Datum: crank axis (along y) at the middle cylinder; x rearward, z up.
- Carries the running gear of a three-plunger pump and ties the pressure head to it.
- Crank bearing carriers, with O-rings: spigots Ø170 in faces y −235 and 315, four M8 on 195. Pinion carriers, 222.5 higher: Ø135, four M8 on 158.
- Cylinders at y −110, 0, 110. Crossheads Ø90, pins from x −207.5 to −312.5. Rod seals Ø52 × 10. Stuffing boxes Ø60 enter at x −640.
- Head on face x −640: eight M20 at y ±55 and ±162, z ±40.
- Skid at z −217.5: M20 at x 150 (y −262, 342) and x −580 (y ±215).
- Gear wheel Ø356 on the crank, y 170 to 240, turns inside.
- Rear cover on face x 200: M8 at y −222.5 and 302.5 (z −88.5, 211.5) and at y −110 and 190 (z −196.5, 319.5).
- Guard over the gland nuts: two M8 at x −610, y ±110, z 110.
- Oil, 8 l: on top (z 333) a G1 filler at x 60, y −100 and a G1/2 feed to the gears at x −55, y 205; in front (x −215) a G1/2 sight glass at y 226, z −142 and a G1/2 outlet at y 270, z −172.
- 31 kN per plunger, two pushing at once.
- Crank and rods enter from the rear. Gland nuts must be reachable; leaking water must stay out of the oil.
- 20 a year.

Bearings, crosshead guides and head face must stay in line under load, so I make them one casting in GJL-300. At 20 a year a milled foam pattern is cheapest. It burns away in the mould, so the crank room and the undercut bosses need neither draft nor core boxes.

Between guides and head is a lantern, open at the top over 170 × 320 mm, where a spanner reaches the gland nuts. Water drips out through a Ø12 hole in its floor, and a 20 mm wall with the rod seals keeps it from the oil.

The lantern's two sides of 30 mm and floor of 20 mm carry the head's pull. That is 62 kN/19,600 mm² = 3 MPa, and about 8 MPa with the bending, because the section is open above and two neighbouring plungers pull off centre.

Room walls are 16 to 20 mm, and 25 at the carriers' pads. Carrier screw holes are blind, so no oil passes the O-rings, and the mouths have 20° lead-ins for them.

CAD program (CadQuery, mm):

```python
"""Crankcase."""

import math
import cadquery as cq

TRAY_Z = 110
PLINTH_T = 4
SKIN = 2
BEARER_H = 60
BUFFER_H = 55
SKID_BEAM_H = 160
SKID_T = 20
SKID_TOP = TRAY_Z + PLINTH_T + BEARER_H + BUFFER_H + SKID_BEAM_H + SKID_T
MOTOR_H = 280
GEAR_CENTRES = 222.5
MOTOR_Z = SKID_TOP + SKID_BEAM_H + MOTOR_H
PUMP_Z = MOTOR_Z - GEAR_CENTRES
CYLINDER_YS = (-110, 0, 110)
CASE_Y0, CASE_Y1, CASE_WALL, CASE_PAD, CASE_BACK, CASE_FRONT, CASE_TOP = -235, 315, 25, 7, 200, -640, 325
HEAD_L = 200
HEAD_W = 370
HEAD_H = 250


def tapped(places, size, depth):
    """Blind threads, with the core hole three pitches deeper. size: a metric diameter."""
    pitch = PITCHES[size]
    thread = places.circle(size / 2).extrude(-depth)
    core = places.circle(core_hole(size, pitch) / 2).extrude(-(depth + 3 * pitch))
    return thread.union(core)


def core_hole(d, pitch):
    return round(d - pitch + 0.01, 1) if d - pitch < 13 else round((d - pitch) * 2) / 2


PITCHES = {8: 1.25, 16: 2, 20: 2.5}
G_HALF = 20.96
G_ONE = 33.25
CASE_FOOT = SKID_TOP - PUMP_Z
CASE_FOOT_T = 30
PUMP_BOLTS = [(x, y) for x, ys in ((150, (-262, 342)), (-580, (-215, 215))) for y in ys]
CARRIER_RIM = 12
MAIN_CARRIER, PINION_CARRIER = (220, 170), (180, 135)  # flange, spigot
SEAT_LEAD = 4
# seat, flange, spigot, screw circle
SEATS = [
    (cq.Workplane(plane, origin=(0, y, z)), *carrier, screws)
    for z, carrier, screws in ((0, MAIN_CARRIER, 195), (GEAR_CENTRES, PINION_CARRIER, 158))
    for plane, y in (("XZ", CASE_Y0), ("ZX", CASE_Y1))
]
CASE_YM = (CASE_Y0 + CASE_Y1) / 2
WHEEL_Y = 170
WHEEL_W = 70
GASKET_T, CASE_COVER_T = 1.6, 10
CASE_EYE = (-320, 55, 100)
FILLER = (60, -100, CASE_TOP + 8)
LEAK_HOLE = (-495, 55, -90)
OIL_PORTS = cq.Workplane("ZY", origin=(-215, 0, 0)).pushPoints([(-142, 226), (-172, 270)])  # sight glass at the level of 8 l, outlet to the oil unit
LANTERN_TOP = 110
MESH_PORT = (-55, WHEEL_Y + WHEEL_W / 2, CASE_TOP + 8)  # oil falls from here into the gears' mesh
GUIDE_BORE = [(90, -250), (38, -240), (52, -200), (60, 0)]
HEAD_BOLTS = [(z, y) for y in (-162, -55, 55, 162) for z in (-40, 40)]


def crank_room(corners, y0, y1, sole_r, back_r, slope_r):
    """A rounded block with a sloping front, from its corners (x, z)."""
    return (
        cq.Workplane("XZ", origin=(0, y1, 0))
        .polyline(corners)
        .close()
        .extrude(y1 - y0)
        .edges("|Y")
        .filter(lambda e: e.Center().x < 0 < e.Center().z)
        .fillet(slope_r)
        .edges("|Y and <X and <Z")
        .fillet(sole_r)
        .edges("|Y and >X")
        .fillet(back_r)
        .faces("|Y")
        .edges()
        .fillet(8)
    )


def crankcase_casting():
    """Crank room, crosshead guides and lantern in one."""
    room = crank_room(
        [(-185, -184), (CASE_BACK + 30, -184), (CASE_BACK + 30, 307), (-90, 307), (-185, 136)],
        CASE_Y0 + CASE_WALL, CASE_Y1 - CASE_WALL, 20, 10, 45,
    )
    window = (
        cq.Workplane(origin=(LEAK_HOLE[0], 0, LEAK_HOLE[2]))
        .rect(170, 320)
        .extrude(HEAD_H - LEAK_HOLE[2])
        .edges("|Z")
        .fillet(15)
        .faces("<Z")
        .edges()
        .fillet(8)
    )
    part = crank_room(
        [(-205, -200), (CASE_BACK - 2, -200), (CASE_BACK - 2, CASE_TOP), (-100, CASE_TOP), (-205, 140)],
        CASE_Y0 + CASE_PAD, CASE_Y1 - CASE_PAD, 30, 12, 60,
    )
    rim = (
        cq.Workplane("YZ", origin=(CASE_BACK - 32, CASE_YM, 61.5))
        .rect(CASE_Y1 - CASE_Y0, 541)
        .extrude(32)
        .edges("|X")
        .fillet(12)
    )
    # crosshead guides
    guides = cq.Workplane("YZ", origin=(-410, 0, 0)).rect(350, 130).extrude(220).edges("|X").fillet(30)
    # lantern
    lantern = (
        cq.Workplane("YZ", origin=(CASE_FRONT, 0, 0))
        .rect(HEAD_W + 10, 2 * LANTERN_TOP)
        .extrude(-390 - CASE_FRONT)
        .edges("|X")
        .fillet(20)
    )
    web = cq.Workplane(origin=(-580, 0, CASE_FOOT + 10)).rect(24, 320).extrude(-100 - (CASE_FOOT + 10))
    part = part.union(rim).union(guides).union(lantern).union(web)

    for (x, y0), (_, y1) in zip(PUMP_BOLTS[::2], PUMP_BOLTS[1::2]):
        foot = (
            cq.Workplane(origin=(x, (y0 + y1) / 2, CASE_FOOT))
            .rect(60, y1 - y0 + 52)
            .extrude(CASE_FOOT_T + 2)
            .edges("|Z")
            .fillet(20)
        )
        part = part.union(foot)

    for boss, d in ((CASE_EYE, 50), (FILLER, 50), (MESH_PORT, 40)):
        part = part.union(cq.Workplane(origin=boss).circle(d / 2).extrude(-40))
    part = part.union(OIL_PORTS.circle(40 / 2).extrude(-40))
    for seat, flange, _, _ in SEATS:
        part = part.union(seat.circle((flange + 4) / 2).extrude(-2 * CASE_PAD))

    return part.cut(room).cut(window)


part = crankcase_casting()

# crosshead guide bores, from the crank room out to the front
front = cq.Workplane("ZY", origin=(CASE_FRONT, 0, 0))
start = -460
for d, end in GUIDE_BORE:
    bore = front.workplane(offset=start).pushPoints([(0, y) for y in CYLINDER_YS]).circle(d / 2).extrude(end - start)
    part = part.cut(bore)
    start = end

for seat, _, spigot, screws in SEATS:
    # for the carriers' O-rings, ISO 3601-2
    mouth = spigot + 2 * SEAT_LEAD * math.tan(math.radians(20))
    part = part.copyWorkplane(seat).pushPoints([(0, 0)]).cskHole(spigot, mouth, 40, depth=2 * CASE_WALL)
    # blind, so that no oil passes the O-rings
    places = seat.workplane(offset=CARRIER_RIM).polarArray(screws / 2, 45, 360, 4)
    part = part.cut(tapped(places, 8, CARRIER_RIM + 15))

cover = cq.Workplane("YZ", origin=(CASE_BACK + GASKET_T + CASE_COVER_T, CASE_YM, 61.5))
for dy, dz in ((525, 300), (300, 516)):
    part = part.cut(tapped(cover.rarray(dy, dz, 2, 2), 8, 29.5))

head = cq.Workplane("ZY", origin=(CASE_FRONT - HEAD_L, 0, 0))
part = part.cut(tapped(head.pushPoints(HEAD_BOLTS), 20, HEAD_L + 36))
part = part.cut(tapped(cq.Workplane(origin=CASE_EYE), 16, 31))  # for an eye bolt
lantern_screws = cq.Workplane(origin=(-610, 0, LANTERN_TOP + SKIN)).pushPoints([(0, -110), (0, 110)])
part = part.cut(tapped(lantern_screws, 8, 18))

part = (
    part.copyWorkplane(cq.Workplane(origin=(0, 0, CASE_FOOT + CASE_FOOT_T + 2)))
    .pushPoints(PUMP_BOLTS)
    .cboreHole(22, 40, 2, depth=CASE_FOOT_T + 2)
)

part = part.cut(cq.Workplane(origin=FILLER).circle(G_ONE / 2).extrude(-30))  # G1 port
part = part.cut(OIL_PORTS.circle(G_HALF / 2).extrude(-50))  # G1/2 port
part = part.cut(cq.Workplane(origin=MESH_PORT).circle(G_HALF / 2).extrude(-50))
part = part.cut(cq.Workplane(origin=LEAK_HOLE).circle(12 / 2).extrude(-20))

result = part
```
